This part backs two neodymium blocks, 80 × 30 × 12 mm, that hold a welding tractor on a steel wall with about 600 N. An eccentric on a 10 mm shaft lowers and lifts the pack by 12 mm. With the pack down and the shaft's axis as datum, the stirrup it hangs from ends 11 mm below, the eccentric (26 mm across, 10 mm wide, 6 mm throw) reaches 19 mm below, and the belly plate starts at 33 mm. Along the wall and square to the shaft, M4 screws come at ±25.5 mm and 8 mm guide pins at ±34 mm. Gears and an axle limit the pack to ±42.9 mm that way, and a chain guide to 38.2 mm from its middle along the shaft. Build rate: 300 a year.

The yoke must carry flux from one block to the other, so it is mild steel, 82 × 74 × 9 mm. With 12 mm magnets below it, 1 mm is left over the belly plate.

The eccentric dips 8 mm into the yoke, so it gets a pocket 8.1 mm deep. I keep that pocket at 38.6 × 11.5 mm, because the flux has to pass beside it. When the pack is up, the shaft itself lies 6 mm deep in the top; a channel of 12 × 6.5 mm clears it.

Underneath, a rib 13.9 mm wide and 5 mm high runs between the blocks. They seat against it when they are bonded, and it backs the pocket's floor, which would otherwise be 0.9 mm thick. Holes of 4.5 and 8.5 mm pass screws and pins.

Channel and pocket are milled from one side, the magnets' seats from the other. Zinc plating keeps rust away.

The model, in FreeCAD:

```python
"""Magnet yoke. The blocks seat against its rib, with unlike poles to the wall."""

import FreeCAD as App
import Part
from FreeCAD import Vector

CAM_D = 26
CAM_W = 10
THROW = 6
PACK_L = 82
YOKE_T = 9
RIB_T = 5
MAGNET = (80, 30, 12)
MAGNET_ROW = 22
YOKE_CHANNEL, CHANNEL_DEPTH, YOKE_SUNK, CAM_ROOM = 12, 6.5, 8.1, CAM_D / 2 + THROW + 0.3
PIN_X = 34
PACK_SCREW_X = 25.5
CLEARANCE = {3: 3.4, 4: 4.5, 5: 5.5, 6: 6.6, 8: 9}


def block(x0, x1, y0, y1, z0, z1):
    """A box between limits."""
    return Part.makeBox(x1 - x0, y1 - y0, z1 - z0, Vector(x0, y0, z0))


def bore(x, d, depth):
    """A hole down from its place with a flat floor."""
    return Part.makeCylinder(d / 2, depth, Vector(x, 0, 0), Vector(0, 0, -1))


half, rib = MAGNET_ROW + MAGNET[1] / 2, MAGNET_ROW - MAGNET[1] / 2 - 0.05

# the origin is on its top
yoke = block(-PACK_L / 2, PACK_L / 2, -half, half, -YOKE_T, 0)
yoke = yoke.fuse(block(-PACK_L / 2, PACK_L / 2, -rib, rib, -YOKE_T - RIB_T, 0)).removeSplitter()

channel = block(-YOKE_CHANNEL / 2, YOKE_CHANNEL / 2, -half, half, -CHANNEL_DEPTH, 0)  # the shaft lies in it when the pack is up
yoke = yoke.cut(channel)

pocket_w = CAM_W + 1.5
pocket = block(-CAM_ROOM, CAM_ROOM, -pocket_w / 2, pocket_w / 2, -YOKE_SUNK, 0)  # no wider than the cam needs, as the flux passes beside it
uprights = [e for e in pocket.Edges if e.BoundBox.ZLength > YOKE_SUNK / 2]
yoke = yoke.cut(pocket.makeFillet(3.2, uprights))

for x, d in ((PACK_SCREW_X, CLEARANCE[4]), (PIN_X, 8.5)):
    for side in (-1, 1):
        yoke = yoke.cut(bore(side * x, d, YOKE_T + RIB_T))

result = yoke.removeSplitter()
Part.show(result)
```
